A motor shaft runs in three bearings. The top one sits in a glass-filled nylon cover that grows when hot, while the other two sit in metal. A separate piece is wanted between the top bearing and its seat.

- Bearing: 26 mm outside, 8 mm wide.
- Seat: 28 mm bore, 9 mm deep from its mouth. Its end face has a 23.5 mm opening.
- Keep the outer ring from turning, hot or cold.
- Take up small errors of line between the three seats.
- Carry the shaft's thrust into the end face: 49 N running, 352 N when the drive jams.
- The bearing is pushed in from the mouth. Oil mist and carbon dust are present.
- 4,000 a year.

Something elastic has to fill a 1 mm gap all round and stay squeezed as the seat grows. I mould a cup in nitrile rubber, which stands oil. Its bore is 25.6 mm and its outside 28.1 mm, so a 1.25 mm wall is pressed into 1 mm. That squeeze holds the ring and lets it settle in line with the other two bearings.

The cup has a 1 mm floor, which brings bearing and floor to the seat's 9 mm depth. The floor is backed between 23.5 and 26 mm diameter, about 97 mm². A jam therefore presses it with 352 / 97 = 3.6 MPa, and normal running with 0.5 MPa. A 22 mm hole keeps the floor clear of the turning inner ring.

The bore opens by 1 mm at the mouth to lead the bearing in. A 0.4 mm chamfer on the closed end leads the cup into its seat.

The model, in FreeCAD:

```python
"""Bearing cup."""

import FreeCAD as App
import Part
from FreeCAD import Vector

BEARING_D, BEARING_W = 26, 8
RUBBER_T = 1

inside, outside, top = BEARING_D / 2 - 0.2, BEARING_D / 2 + RUBBER_T + 0.05, BEARING_W + RUBBER_T
lip = (BEARING_D - 4) / 2

profile = Part.makePolygon([
    Vector(inside + 0.5, 0, 0),
    Vector(outside, 0, 0),
    Vector(outside, 0, top - 0.4),
    Vector(outside - 0.4, 0, top),
    Vector(lip, 0, top),
    Vector(lip, 0, BEARING_W),
    Vector(inside, 0, BEARING_W),
    Vector(inside, 0, 1),
    Vector(inside + 0.5, 0, 0),
])

result = Part.Face(profile).revolve(Vector(0, 0, 0), Vector(0, 0, 1), 360)
Part.show(result)
```
